Two telescopic arms pass either side of a tote and draw it in by fingers at their ends. This part is an arm's last stage; 600 a year, down to −20 °C.

Datum: the fork's underside (z = 0), y from the stage's middle, positive outward.

- It hangs on two rail carriages at y = −265 and −175, z = 175, each with four M3 at ±12.5 both ways.
- A belt clamp pulls it at y = −217, z = 258: four M4 at ±18 in y, ±10 in z.
- Finger blocks at both ends grip a plate 6 mm thick from y = ±295 to ±315, above z = 273, with M4 at ±300 and ±310, z = 280. Fingers turn above z = 294.
- A load guide strip: M5 at y = −230, 0 and 230, z = 146.
- A cable tow: M4 at y = −155 and −171, z = 277.
- An M8 proximity switch looks up at the lower edge at y = −268, from 1.2 mm below it, and sees that the arm is in.

A finger pulls with 45 N, 150 N at peak, about 75 mm to the side. The stage passes over tray edges at z = 126.

The blocks ask for 6 mm plate, and every neighbour bolts to a flat face. So the stage is one laser-cut 6061 plate, drilled and tapped; the same piece serves both arms.

Its lower edge is at z = 133, which clears the trays by 7 mm. It runs straight to y = −290, and so covers the switch while the arm is in. The top at 289 stays 5 mm below the turning fingers. That gives 156 mm of height, and stiffness in the vertical direction is no concern.

Sideways it is thinner, and the finger's offset pull bends it. At peak the stress is 150 × 75 / 936 mm³ = 12 MPa over the full height. Even if only the top 16 mm, where the block grips, bore it, it would be 117 MPa. In a normal pull, 45 × 75 N mm over some 470 mm of free length moves the end by about 2 mm. Steel would bend less, but the arm has to carry this plate at full stretch.

The ends reach y = ±315 only above z = 265, where they fill the finger blocks. Below z = 245 they stop at ±300, with 10 mm corners.

The model, in CadQuery:

```python
"""Tip stage."""

import cadquery as cq

SIDES = (1, -1)


def corners(a, b, centre=(0, 0)):
    return [(centre[0] + s * a, centre[1] + t * b) for s in SIDES for t in SIDES]


def grid(firsts, seconds):
    return [(a, b) for a in firsts for b in seconds]


CLEAR = {3: 3.4, 4: 4.5, 5: 5.5, 6: 6.6, 8: 9, 10: 11, 12: 13.5}  # clearance holes, ISO 273
MINI = (15, 10, 16, 32, 59, 25, 40)  # size 15 miniature guide: rail width, rail height, height, carriage width, length, holes, rail pitch
TIP_T = 6
TIP_LOW = 133
TIP_TOP = 289
INNER_RAIL_Z = 175
TIP_BLOCKS = (-265, -175)
REEVE_Z = 258
TIP_CLAMP_Y = -217
GUIDE_Z = 146
GUIDE_HOLES = (-230, 0, 230)
ARM_CHAIN_Y = (278, -163)
TOW_HOLES = grid((8, -8), (277,))
FINGER_Z = 307
BLOCK_Y = 295
BLOCK_L = 20
BLOCK_SCREWS = grid((5, 15), (-27,))

TIP_BLOCK_HOLES = [p for y in TIP_BLOCKS for p in corners(MINI[5] / 2, MINI[5] / 2, (y, INNER_RAIL_Z))]
TIP_CLAMP_HOLES = corners(18, 10, (TIP_CLAMP_Y, REEVE_Z))
TIP_END_HOLES = [(s * (BLOCK_Y + y), FINGER_Z + z) for s in SIDES for y, z in BLOCK_SCREWS]
TIP_TOW_HOLES = [(y + ARM_CHAIN_Y[1], z) for y, z in TOW_HOLES]

t, end = TIP_T / 2, BLOCK_Y + BLOCK_L
half = [(BLOCK_Y + 5, TIP_LOW), (BLOCK_Y + 5, 245), (end, 265), (end, TIP_TOP)]

stage = (
    cq.Workplane("YZ")
    .polyline(half + [(-y, z) for y, z in half[::-1]])
    .close()
    .extrude(t, both=True)
)
stage = stage.edges("|X").filter(lambda e: e.Center().z < 250).fillet(10)
stage = stage.edges("|X").filter(lambda e: abs(e.Center().z - 265) < 1).fillet(5)

stage = (
    stage.faces(">X")
    .workplane(origin=(0, 0, 0))
    .pushPoints(TIP_BLOCK_HOLES)
    .hole(CLEAR[3])
    .pushPoints(TIP_CLAMP_HOLES)
    .hole(CLEAR[4])
    .pushPoints(TIP_END_HOLES + TIP_TOW_HOLES)
    .hole(4)
    .pushPoints(grid(GUIDE_HOLES, (GUIDE_Z,)))
    .hole(5)
)

result = stage
```
